- Supports the undriven end of the centre brush in a pool robot
- Datum: the end face of the brush's core, distances outward in mm
- Core: an extruded tube with a hexagonal hole, 10.2 across flats, open all the way
- Bearing: a plastic bush from 0.5 to 8.5, its bore narrowing outward from 12.46 to 12.3
- A fixed wall faces the end of the shaft at 14.3
- Turns at 152 rpm, both ways; the drive is at the other end, so only friction twists this one
- Worst load: 75 N sideways, when the robot, still full of water, is set down on an edge under the brush
- Wet, sandy, no grease
- 20,000 a year; fitted without tools

I fit this part by hand and let its surroundings keep it there. A hexagonal spigot, 10 mm across flats and 14 mm long, plugs into the core. The journal ends at 13.8, half a millimetre short of the wall, so the spigot can never work its way out. No screw or glue is needed.

The journal is 12 mm across at the core and narrows outward by its draft, in step with the bore of the bush, which leaves nearly 0.5 mm of play for sand. At 75 N the bearing pressure is 75 / (12 x 8) = 0.8 MPa, and the load acts only 4.5 mm from the core, so strength does not set the size.

Acetal slides well on the bush when wet. The part is moulded, and parts at the shoulder where journal meets hexagon. A 6.2 mm hollow from the outer end leaves walls of about 3 mm or less, so it cools without sinks that would make the journal run out of round. The tip of the spigot is chamfered to find the hole.

The model, in FreeCAD:

```python
"""Brush journal. z runs outward from the middle of the robot; the end face of the core, the brief's datum, lies at z = 132."""

import math
import FreeCAD as App
import Part
from FreeCAD import Vector

DEEP_DRAFT = 0.6
AXLE_D = 12
CENTRE_END = 132
CORE_HEX = 10
TUB_WALL = 3.2
BAY_Y = 150


def polar(r, angle, z):
    return Vector(r * math.cos(math.radians(angle)), r * math.sin(math.radians(angle)), z)


def hexagon(flats, z):
    return Part.makePolygon([polar(flats / math.sqrt(3), 60 * (k % 6), z) for k in range(7)])


def peg(d, start, end, draft):
    """A round pin, boss or hole of diameter d at start."""
    length = abs(end - start)
    way = Vector(0, 0, 1 if end > start else -1)
    return Part.makeCone(d / 2, d / 2 - length * math.tan(math.radians(draft)), length, Vector(0, 0, start), way)


def spun(corners):
    """An outline of (radius, height) revolved about the z axis."""
    points = [Vector(r, 0, z) for r, z in corners]
    face = Part.Face(Part.makePolygon(points + points[:1]))
    return face.revolve(Vector(0, 0, 0), Vector(0, 0, 1), 360)


def brush_spigot():
    """The hexagon that plugs into the core of the centre brush."""
    start = CENTRE_END - 14
    tip_hex = CORE_HEX - 2 * (CENTRE_END - start) * math.tan(math.radians(DEEP_DRAFT))
    prism = Part.makeLoft([hexagon(tip_hex, start), hexagon(CORE_HEX, CENTRE_END)], True, True)
    return prism.common(spun([(0, start), (4.4, start), (6, start + 1.6), (6, CENTRE_END), (0, CENTRE_END)]))


end = BAY_Y - TUB_WALL - 1  # the wall of the chassis keeps it in the core
journal = brush_spigot().fuse(peg(AXLE_D, CENTRE_END, end, DEEP_DRAFT)).removeSplitter()
journal = journal.cut(peg(6.2, end, CENTRE_END - 11.5, DEEP_DRAFT))

result = journal
Part.show(result)
```
